- This part closes the front of a 32 mm air cylinder, guides its rod and ends the outward stroke. Depths count from the cylinder's front face.
- Cylinder: a 34 mm seat down to 5 mm, then a 30° cone (to the axis) into a 32 H8 bore.
- Retaining ring: 1.5 mm thick, in a groove from 2.5 to 4.15 mm deep. Its lugs reach in to 25.3 mm diameter.
- Piston: a flat face, 16.6 to 30.8 mm across, must stop at 13.1 mm.
- Air comes through a 2 mm hole in the bore wall, centred at 12.7 mm, and must reach the resting piston.
- Rod: 16 f8, chromed, no side load. Its seal is a 16 x 22 x 4 U-cup.
- Static seal: O-ring 29 x 1.5.
- Nothing may stand out past the front face.
- Blow at the stop: 6,200 N outwards. Proof pressure: 1.5 MPa. Dry air.
- 30,000 a year.

Everything here is round and must share one axis, so I turn it from 6061-T6 with guide, pilot and grooves in one chucking. Hard anodising lets the chromed rod run in it without a bush.

The rod needs a long guide in little depth. A 21 mm hub rises through the ring to 0.5 mm below the front face. With it, the lands on both sides of the U-cup span 11.9 mm, and the outer land backs the cup's heel. The hub's foot has a 1.5 mm radius and still clears the ring's lugs.

The piston lands on a ring from 19.5 to 23.4 mm across: 6,200 N / 131 mm² = 47 MPa. Outside it the face steps back 1 mm, so air from the wall hole reaches the piston at once.

The O-ring sits in a 29.6 mm groove, squeezed about 20%. Behind the flange I leave 0.2 mm of float above the cone. Pressed in that far, the collar clears the groove and the ring can spring home.

The model, in CadQuery:

```python
"""Collar. Closes the front of the bore, guides the rod and ends the outward stroke.

Its origin lies in the stop face, 13.1 mm below the cylinder's front face, and Z points out to the front.
FLOOR_Z, PISTON_Z, COLLAR_Z, SEAT_Z and RING_Z count from the cylinder's rear face.
"""

import math
import cadquery as cq

BORE = 32
STROKE = 50
TRAVEL = STROKE + 0.4  # from stop to stop; the stroke is 50 +1/0 and must never fall short
EDGE, FINE_EDGE = 0.3, 0.2
ANODISE_ROOM = 0.04
BODY_LENGTH = 33 + STROKE
SEAT = 34
SEAT_DEPTH, CONE_ANGLE = 5, 30  # the cone under the seat leads the seals into the bore and stops the collar
RING_THICK = 1.5
RING_LIP = 2.5
SEAT_Z = BODY_LENGTH - SEAT_DEPTH
RING_Z = BODY_LENGTH - RING_LIP - RING_THICK  # the air holds collar and ring out against the lip
CONE_RISE = 0.5 / math.tan(math.radians(CONE_ANGLE))  # along the axis, for each mm of diameter
FLOOR_Z = 4.5
PISTON_LENGTH = 15
STOP_RISE = 1
PISTON_Z = FLOOR_Z
ROD = 16
COLLAR_Z = PISTON_Z + PISTON_LENGTH + TRAVEL
FLANGE_D, PILOT_D = SEAT - 0.09, BORE - 0.05  # both centre it, with 0.04 of play once anodised
GUIDE = ROD + ANODISE_ROOM  # on both sides of the rod seal, whose heel it backs
COLLAR_STOP_BORE, COLLAR_STOP_D, COLLAR_RELIEF = 19.5, 24, 0.2  # the stop land, whose blow passes round the seal groove
COLLAR_FLOAT = 0.2  # it is pushed in by so much to let the ring spring home
FLANGE_FROM = SEAT_Z - (SEAT - FLANGE_D) * CONE_RISE + COLLAR_FLOAT - COLLAR_Z
FLANGE_TO = RING_Z - COLLAR_Z
PILOT_TO = FLANGE_FROM - (FLANGE_D - PILOT_D) * CONE_RISE
HUB_D, HUB_R, HUB_DROP = 21, 1.5, 0.5
COLLAR_LENGTH = BODY_LENGTH - HUB_DROP - COLLAR_Z
GASKET_GROOVE, GASKET_GROOVE_WIDTH, GASKET_GROOVE_Z = 29.6, 2, 2.9
CUP_GROOVE, CUP_GROOVE_WIDTH, CUP_GROOVE_Z = 22, 4.5, 3.2  # the housing of a 16 x 22 x 4 pneumatic U-cup


def groove(inner_d, outer_d, z, width):
    """The ring that a groove takes away."""
    return cq.Workplane("XY", origin=(0, 0, z)).circle(outer_d / 2).circle(inner_d / 2).extrude(width)


def corners(body, *points):
    """The round edges of a turned body at these points (radius, z) of its half section."""
    return body.edges("%CIRCLE").filter(
        lambda e: any(abs(e.radius() - r) < 1e-3 and abs(e.Center().z - z) < 1e-3 for r, z in points)
    )


collar = (
    cq.Workplane("XZ")
    .polyline([
        (GUIDE / 2, COLLAR_RELIEF), (COLLAR_STOP_BORE / 2, COLLAR_RELIEF), (COLLAR_STOP_BORE / 2, 0),
        (COLLAR_STOP_D / 2, 0), (COLLAR_STOP_D / 2, STOP_RISE), (PILOT_D / 2, STOP_RISE),
        (PILOT_D / 2, PILOT_TO), (FLANGE_D / 2, FLANGE_FROM), (FLANGE_D / 2, FLANGE_TO),
        (HUB_D / 2, FLANGE_TO), (HUB_D / 2, COLLAR_LENGTH), (GUIDE / 2, COLLAR_LENGTH),
    ])
    .close()
    .revolve(360, (0, 0, 0), (0, 1, 0))
)
collar = corners(collar, (HUB_D / 2, FLANGE_TO)).fillet(HUB_R)
collar = corners(
    collar, (GUIDE / 2, COLLAR_RELIEF), (COLLAR_STOP_D / 2, 0), (PILOT_D / 2, STOP_RISE), (HUB_D / 2, COLLAR_LENGTH)
).chamfer(EDGE)
collar = corners(collar, (FLANGE_D / 2, FLANGE_TO), (GUIDE / 2, COLLAR_LENGTH)).chamfer(FINE_EDGE)
collar = collar.cut(groove(GASKET_GROOVE, SEAT, GASKET_GROOVE_Z, GASKET_GROOVE_WIDTH))
collar = collar.cut(groove(ROD, CUP_GROOVE, CUP_GROOVE_Z, CUP_GROOVE_WIDTH))

result = collar
```
